The top of a classroom test tower needs a cover that also carries its two hand controls. Positions are from the centre, x to the right and y to the rear.

1. Four rails leave an opening 250 mm square. Each has a slot 8.2 mm wide and 9 mm deep, lined with rubber about 2 mm thick on each side and 3 mm at the bottom.
2. Posts fill the corners outside the opening; their inner edges have a 2 mm radius.
3. An emergency stop goes at (-98, -75) and a push button at (-72, -33). Both have 16 mm threaded necks and a nut underneath.
4. A palm may strike the stop downward with 150 N.
5. Light should reach the drive below, so that it can be watched.
6. The rails are put on round the cover, from its four sides. 100 a year.

Light through it and a palm striking it both point to polycarbonate. The slot less its rubber leaves room for 4 mm. The stop stands 27 mm from the left rail, so a blow of 150 N lands near a supported edge and bends the sheet much less than it would in the middle.

The sheet reaches 6 mm into each slot, which is what 9 mm less the rubber's bottom allows, so it spans 262 mm both ways. The posts stand where its corners would be. Each corner is therefore cut out, 0.5 mm clear of the post's faces, with a 3 mm inside radius that a router can follow and that passes the post's rounded edge.

The two holes are 16.2 mm, a close fit for 16 mm necks, so the nuts clamp on full faces. The part is flat with no threads, and one routing pass finishes it.

The part in CadQuery (millimetres):

```python
"""Roof."""

import cadquery as cq

SPAN = 250
PANE_T = 4
PANE_LAP = 6
NOTCH_GAP = 0.5
NOTCH_R = 3
SWITCH_HOLE = 16.2
BUTTONS = {"stop": (-98, -75), "jog": (-72, -33)}  # from the centre, x to the right and y to the rear; a palm strikes the stop downward, which can't tip the tower


def deck_plan():
    """A plate that reaches into the four rails of a ring, notched for the posts."""
    reach, notch = SPAN + 2 * PANE_LAP, SPAN - 2 * NOTCH_GAP
    inner = notch / 2 + 1
    return (
        cq.Sketch()
        .rect(reach, notch)
        .rect(notch, reach)
        .clean()
        .reset()
        .vertices(cq.selectors.BoxSelector((-inner, -inner, -1), (inner, inner, 1)))
        .fillet(NOTCH_R)
        .reset()
    )


roof = (
    cq.Workplane("XY")
    .placeSketch(deck_plan())
    .extrude(PANE_T / 2, both=True)
    .faces(">Z")
    .workplane(origin=(0, 0, 0))
    .pushPoints(list(BUTTONS.values()))
    .hole(SWITCH_HOLE)
)

result = roof
```
